- Job: one of two crossed handles of punch pliers; the user's grip, which drives both jaws.
- Datum: main pivot axis and the tool's middle plane.
- Three rivets cross it on one straight line: the pivot at 0, a jaw rivet 22.7 mm ahead, a slide pin 22.7 mm behind. Holes on the head side: 6, 5 and 4 mm; far side: 5, 4 and 3 mm.
- Jaws 10 mm thick run between the cheeks, with 0.2 mm of play each side.
- The other handle crosses inside this one at the pivot, its outer faces 6.7 mm from the middle plane.
- Heads seat 6.7 mm from that plane, the pivot's at 8.4 mm.
- Worst load: a 350 N squeeze 85 mm behind the pivot puts 2,660 N on the jaw rivet (19 mm of lever), 1,110 N on the pin and 4,120 N on the pivot.
- Bare hands, damp sheds, bright finish.
- 100,000 a year.

A channel pressed from 1.5 mm sheet gives two cheeks for the rivets and a closed, rounded back for the palm in one piece. The volume pays for the press tools.

The cheeks are deepest at the pivot, about 23 mm. There 2,660 N at 19 mm across the pull gives about 200 MPa in the two of them. The pivot's tail also presses on its hole with 2,060/(5 × 1.5) = 275 MPa. Soft drawing steel would yield, so the handle is C45, hardened after forming and nickel-chrome plated.

Round the pivot both cheeks step outward by 1.7 mm, one sheet plus 0.2 mm of play, to let the other handle nest inside. Ahead and behind they return to 5.2 mm from the middle plane, close beside the jaws. The holes are pierced after forming and reamed in line.

Toward the rear the channel widens to about 19 mm at its mouth and curves inward at the tip. Crossed grooves, 0.15 and 0.2 mm deep, are coined in for grip.

The rim is drawn with the square edges of the trimmed sheet, which can cut bare fingers. Both its edges must be brushed to a radius of about 0.3 mm after trimming, before the handle is hardened and plated.

CAD program (build123d, mm):

```python
"""Outer handle."""

import functools
import math
from build123d import *

LINK_X, LINK_Y = 19, 12.5
LINK = math.hypot(LINK_X, LINK_Y)
PLAY = 0.2
PIVOT = (6, 5, 10.4, 1.8)
JAW_RIVET = (5, 4, 8.2, 1.5)
SLIDE_PIN = (4, 3, 5.2, 1.2)
JAW_HALF = 5
SHEET = 1.5
CHEEK_Z = JAW_HALF + PLAY + SHEET
STEP = SHEET + PLAY
STEP_X, STEP_RAMP, STEP_LEAN = (-16.5, 15.7), 2.4, 6
EYE_R, FORK_R = 6.5, 3
GRIP_ROWS = [(23, -13.8, 0, CHEEK_Z, CHEEK_Z, 3.2, 24),
             (28, -13.2, 0, CHEEK_Z, 6.8, 4.2, 23.5),
             (35, -12.3, 0, 6.9, 7.4, 5.8, 22.5),
             (44, -11.2, 0, 7.6, 8.5, 7.2, 21.5),
             (56, -9.6, 3, 8.5, 9.5, 8.3, 20.5),
             (70, -7.2, 8, 8.7, 9.9, 8.7, 19.5),
             (85, -3.3, 16, 8.2, 9.8, 8.5, 18.5),
             (97, 1.9, 26, 6.6, 9.3, 7.3, 17),
             (105.5, 8.3, 38, 4.6, 8.2, 5.6, 15),
             (111, 16, 50, 3.1, 7, 4.1, 12.5),
             (115.2, 26.5, 60, 2.2, 5.6, 3, 9)]
RIM = [(-17.5, 9.4), (-6, 11.3), (8, 8.8), (22, 6.2), (41, 5.3), (67, 7.4), (82, 9.8), (96, 14.6), (104.5, 19.3), (111, 23.6), (117, 24)]
CHEEK_EDGE = [(-16.5, -5.6), (-10.5, -7.6), (-2.5, -12.4), (4, -12.8), (14, -11.5), (21, -10.6)]
DIAMOND_FROM, DIAMOND_PITCH, DIAMONDS = 24, 3.3, 23  # along the crest
GROOVE_W, GROOVE_DEPTHS, GROOVE_REACH = 0.35, (0.15, 0.2), 7.5
GROOVE_LINE = [(0, 0), (1.6, 4.4), (3.4, 7.5), (7.5, 10.2)]  # x, z; the walls lie along the press's stroke
TAB_X, TAB_L, TAB_W, TAB_SINK = 96.5, 4, 2.6, 2.2  # lanced inward near the tip; x is its root


@functools.cache
def grip(inset):
    """A handle's grip as a solid, inset from its outside."""
    with BuildPart() as body:
        for x, y, tilt, back, mouth, radius, depth in GRIP_ROWS:
            with BuildSketch(Plane(Location((x, y), tilt) * Plane.YZ.location)):
                Polygon((0, -back), (depth, -mouth), (depth, mouth), (0, back), align=None)
                fillet(vertices().group_by(Axis.X)[0], radius)
                if inset:
                    offset(amount=-inset)
        loft()
    return body.part


def fork(inset, step):
    """The solid between the outsides of the two cheeks, inset; step raises them round the pivot."""
    z, shift = CHEEK_Z - inset, inset * math.tan(math.atan2(STEP, STEP_RAMP) / 2)
    with BuildPart() as body:
        for y in (-18, 18):
            lean = y * math.tan(math.radians(STEP_LEAN)) - shift
            a, b = STEP_X[0] - lean, STEP_X[1] + lean
            pad = [(a, z), (a + STEP_RAMP, z + step), (b - STEP_RAMP, z + step), (b, z)] if step else []
            side = [(-LINK - EYE_R - 3, z), *pad, (GRIP_ROWS[0][0], z)]
            with BuildSketch(Plane.XZ.offset(-y)):
                Polygon(*[(u, -w) for u, w in side], *side[::-1], align=None)
                if step:
                    fillet([v for v in vertices() if abs(v.Y) > z + step / 2], 2 * SHEET - inset)
                    fillet([v for v in vertices() if min(abs(v.X - a), abs(v.X - b)) < 0.01], SHEET + inset)
        loft(ruled=True)
    return body.part


def handle_outline():
    """The trimmed side outline: eye, cheek and rim."""
    with BuildSketch() as side:
        with BuildLine():
            eye = CenterArc((-LINK, 0), EYE_R, 120, 160)
            rim = Spline(eye @ 0, *RIM, tangents=(-(eye % 0), (1, -0.2)), tangent_scalars=(1, 1))
            edge = Spline(eye @ 1, *CHEEK_EDGE, tangents=(eye % 1, (1, 0)), tangent_scalars=(1, 1))
            corner = JernArc(edge @ 1, (1, 0), FORK_R, -90)
            Polyline(corner @ 1, ((corner @ 1).X, -20), (RIM[-1][0], -20), rim @ 1)
        make_face()
    return side.sketch


def handle_holes(outer):
    """x, diameter and side of each hole; the cheek under a rivet's shoulder has the smaller one."""
    top, holes = 1 if outer else -1, []
    for x, (shank, tail, *_) in ((-LINK, JAW_RIVET), (0, PIVOT), (LINK, SLIDE_PIN)):
        holes += [(x, shank, top), (x, tail if outer or x else shank, -top)]
    return holes


def tab(inset):
    """The wedge that the lance sweeps, up to the tab's outer face (inset 0) or its inner one."""
    root, end = (grip(inset).find_intersection_points(Axis((x, -20, 0), (0, 1, 0)))[0][0].Y for x in (TAB_X, TAB_X - TAB_L))
    with BuildPart() as wedge:
        with BuildSketch():
            Polygon((TAB_X, root), (TAB_X - TAB_L, end + TAB_SINK), (TAB_X - TAB_L, end - 1), (TAB_X, root - 1), align=None)
        extrude(amount=TAB_W / 2, both=True)
    return wedge.part


def diamonds(solid):
    """Cuts the grip's pattern: two sets of fine grooves that cross on one side, and are mirrored to the other."""
    crest, half = Spline(*[row[:2] for row in GRIP_ROWS]), split(solid, Plane.XY)
    for hand, depth in zip((1, -1), GROOVE_DEPTHS):
        line = Spline(*[(hand * (x + depth / 3) - GROOVE_W / 2, -GROOVE_REACH, z) for x, z in GROOVE_LINE])
        blade = Face.extrude(line.edge(), (0, 2 * GROOVE_REACH, 0))
        spots = [(DIAMOND_FROM + i * DIAMOND_PITCH) / crest.length for i in range(DIAMONDS)]
        half -= [Solid.extrude((Pos(crest @ spot) * blade - grip(depth)).face(), crest % spot * GROOVE_W) for spot in spots]
    skin = [face for face in half.faces() if any(v.Z > 1e-5 for v in face.vertices())]
    return Solid(Shell(skin + [face.mirror() for face in skin]))


@functools.cache
def channel():
    """The hollow grip that both handles share."""
    with BuildPart() as part:
        add(grip(0) - grip(SHEET) + tab(SHEET) - tab(0))
        extrude(handle_outline(), 15, both=True, mode=Mode.INTERSECT)
    return diamonds(part.part)


outer = True

step = STEP if outer else 0
with BuildPart() as holes:
    for x, d, side in handle_holes(outer):
        with Locations((x, 0, side * CHEEK_Z)):
            Cylinder(d / 2, 2 * JAW_HALF)
with BuildPart() as handle:
    add(fork(0, step) - fork(SHEET, step))
    extrude(handle_outline(), 15, both=True, mode=Mode.INTERSECT)

result = handle.part + channel() - holes.part
```
